Two three-stage vacuum ejectors share this body, which stands on a flat deck (z = 0, origin in the middle, air flowing along +x) over 4 mm dowels, which stand 4 mm out of it, at x = ±20, y = 0 and M3 threads at (±33, ±21). An O-ring in the deck, its middle line 91 x 33.6 mm, seals round all ports. The ejectors need 14 mm bores at y = ±11, z = 11, from nozzle collars at x = -49 to keyed collars, 16.4 mm wide and 2 mm thick, ending at x = 49, whose 3 mm wide key reaches 9.4 mm from the axis; rubber flaps 9 mm wide close their suction openings, centred at x = -36, -14 and 20 over deck ports of 13 x 6 mm. Release air at up to 0.7 MPa enters the nozzle end at y = 0, z = 5, and an M5 x 0.5 needle at x = -28.5, kept in by a 2 x 22 mm pin, meters it into the deck; M3 screws hold the outlet's end piece at y = ±21.5, z = 4.5 and 17.5, and the inlet's at (21.5, 4.5) and (-21.5, 17.5); 1,500 housings are needed a year.

Everything long in this part runs the same way, so a two-bore extrusion in aluminium 6063-T6 brings the bores nearly to size. It is sawn, faced on its ends and underside, and measures 98 x 49 x 22 mm.

The bores leave a 4 mm floor for the suction slots and an 8 mm web between them. That web takes the needle's thread, its 2 mm seat and the 2.5 mm release passage, so no separate throttle body is needed. The pin's hole runs 2.25 mm beside the needle's axis and is 23 mm deep, which lets the pin sit below the face.

Each slot is 10 x 3 mm, so a 9 mm flap overlaps it by 3 mm on both sides. The slots are milled before the bores are reamed, and no burr is left under a flap. A keyway at the outlet end points upward and turns the flaps down onto their slots.

CAD program (CadQuery, mm):

```python
"""Ejector housing."""

import math
import cadquery as cq


def both(*spots):
    """Each spot and its mirror images about the X and Y axes."""
    return sorted({(sx * x, sy * y) for x, y in spots for sx in (-1, 1) for sy in (-1, 1)})


M3 = (3, 0.5, 2.5)
M5_FINE = (5, 0.5, 4.5)
CLEAR_M3 = 3.4
RUN_OUT = 2  # pitches that a blind hole is drilled past its thread
DRILL_POINT = 140
DOWEL_PILOT = 3.8
DOWEL_FREE, DOWEL_ROOM = 4.03, 4.5  # diameter and depth of the hole in the piece that a dowel locates
REAM_LEAD = 0.6  # the pilot hole goes so far past the reamer
EDGE = 0.5  # chamfers and lead-ins
HOUSING_L, HOUSING_W, HOUSING_H = 98, 49, 22
AXIS_H, EJECTOR_Y, BORE_D = 11, 11, 14
INTAKE_L, INTAKE_W = 10, 3  # each stage draws through one slot along the bore, whose rim is the flap's seat
HOUSING_SCREWS, HOUSING_DOWELS = both((33, 21)), both((20, 0))
END_SCREW_Y, END_SCREW_UP, END_THREAD = 21.5, 6.5, 8.5
CAP_SCREWS = both((END_SCREW_Y, END_SCREW_UP))  # across and up from the middle of the end face
MANIFOLD_SCREWS = [(END_SCREW_Y, -END_SCREW_UP), (-END_SCREW_Y, END_SCREW_UP)]  # the manifold is the inlet's end piece
RELEASE_AT, RELEASE_Z, RELEASE_D = (-28.5, 0), 5, 2.5  # the needle's axis; height and bore of the passage from the manifold
NEEDLE_THREAD, NEEDLE_FLOOR, NEEDLE_SEAT_D = 8, 2.5, 2
NEEDLE_RELIEF = 11  # the tap drill goes on past the stop pin's hole, so that the O-ring passes it unsqueezed
NEEDLE_BORE = 4
PIN_L = 22
PIN_HOLE = 2.1
PIN_Y = 2.25
PIN_Z = 12.5
PIN_HOLE_L = PIN_L + 1  # takes the longest pin of the standard; the manifold keeps it in
FLANGE_X = (-25, 9, 43)
DISC_T = 4
KEY_COLLAR_T = 2
KEY_SEAT_D, KEY_SLOT_W, KEY_SLOT_OUT = 16.6, 3.2, 11.5
FLAP_PORT = 9
FLAP_ROOTS = [(x + way * DISC_T / 2, way) for x, way in ((FLANGE_X[0], -1), (FLANGE_X[0], 1), (FLANGE_X[1], 1))]
PORT_X = [x + way * FLAP_PORT for x, way in FLAP_ROOTS]
PORTS = [(x, s * EJECTOR_Y) for x in PORT_X for s in (-1, 1)]


def turned(*profile):
    """A cutter below the origin, from its (diameter, depth) steps."""
    points = [(0, 0)] + [(d / 2, -depth) for d, depth in profile]
    return cq.Workplane("XZ").polyline(points).close().revolve(360, (0, 0), (0, 1))


def sink(d, depth):
    return cq.Workplane("XY").circle(d / 2).extrude(-depth)


def lead_in(d, size=EDGE):
    return turned((d + 2 * size, 0), (d, size), (0, size))


def point_length(d):
    return d / 2 / math.tan(math.radians(DRILL_POINT / 2))


def drilled(d, depth):
    return turned((d, 0), (d, depth), (0, depth + point_length(d)))


def tapped(thread, depth):
    d, pitch, core = thread
    end = depth + RUN_OUT * pitch
    return turned((d, 0), (d, depth), (core, depth), (core, end), (0, end + point_length(core)))


def reamed(d, depth):
    lead, end = 0.3, depth + REAM_LEAD
    return turned(
        (d + 2 * lead, 0),
        (d, lead),
        (d, depth),
        (DOWEL_PILOT, depth),
        (DOWEL_PILOT, end),
        (0, end + point_length(DOWEL_PILOT)),
    )


def underside(z=0):
    """Looks down, with Y turned round."""
    return cq.Workplane(cq.Plane((0, 0, z), (1, 0, 0), (0, 0, -1)))


def end_face(x, way, z=AXIS_H):
    """Looks along way * X, with its Y upward."""
    return cq.Workplane(cq.Plane((x, 0, z), (0, way, 0), (way, 0, 0)))


def at(workplane, spots, cutter):
    """The cutter at each spot of the workplane."""
    return workplane.pushPoints(spots).eachpoint(lambda loc: cutter.val().moved(loc), True)


BORES = [(-EJECTOR_Y, 0), (EJECTOR_Y, 0)]
NEEDLE_REACH = HOUSING_L / 2 + RELEASE_AT[0]  # from the nozzle end

top = cq.Workplane("XY", origin=(0, 0, HOUSING_H))
outlet = end_face(HOUSING_L / 2, 1)
inlet = end_face(-HOUSING_L / 2, -1)

housing = (
    cq.Workplane("XY")
    .box(HOUSING_L, HOUSING_W, HOUSING_H, centered=(True, True, False))
    .cut(at(top, HOUSING_SCREWS, sink(CLEAR_M3, HOUSING_H)))
    .cut(at(top, [RELEASE_AT], drilled(M5_FINE[2], NEEDLE_RELIEF)))
    .cut(at(top, [RELEASE_AT], sink(M5_FINE[0], NEEDLE_THREAD)))
    .cut(at(top, [RELEASE_AT], sink(NEEDLE_BORE, HOUSING_H - NEEDLE_FLOOR)))
    .cut(at(top, [RELEASE_AT], sink(NEEDLE_SEAT_D, HOUSING_H)))
)

key_slots = (
    outlet.pushPoints([(y, z + KEY_SLOT_OUT / 2) for y, z in BORES])
    .rect(KEY_SLOT_W, KEY_SLOT_OUT)
    .extrude(-KEY_COLLAR_T)
)
housing = (
    housing.cut(at(outlet, BORES, sink(BORE_D, HOUSING_L)))
    .cut(at(outlet, BORES, sink(KEY_SEAT_D, KEY_COLLAR_T)))
    .cut(at(end_face(HOUSING_L / 2 - KEY_COLLAR_T, 1), BORES, lead_in(BORE_D)))
    .cut(key_slots)  # the key stands upward, so that the flaps lie on the ports
    .cut(at(outlet, CAP_SCREWS, tapped(M3, END_THREAD)))
)

housing = (
    housing.cut(at(inlet, BORES, lead_in(BORE_D)))
    .cut(at(inlet, [(-y, z) for y, z in MANIFOLD_SCREWS], tapped(M3, END_THREAD)))
    .cut(at(inlet, [(0, RELEASE_Z - AXIS_H)], drilled(RELEASE_D, NEEDLE_REACH)))
    .cut(at(inlet, [(-PIN_Y, PIN_Z - AXIS_H)], drilled(PIN_HOLE, PIN_HOLE_L)))
)

intakes = cq.Workplane("XY").pushPoints(PORTS).slot2D(INTAKE_L, INTAKE_W).extrude(AXIS_H)
housing = housing.cut(intakes).cut(at(underside(), HOUSING_DOWELS, reamed(DOWEL_FREE, DOWEL_ROOM)))

result = housing
```
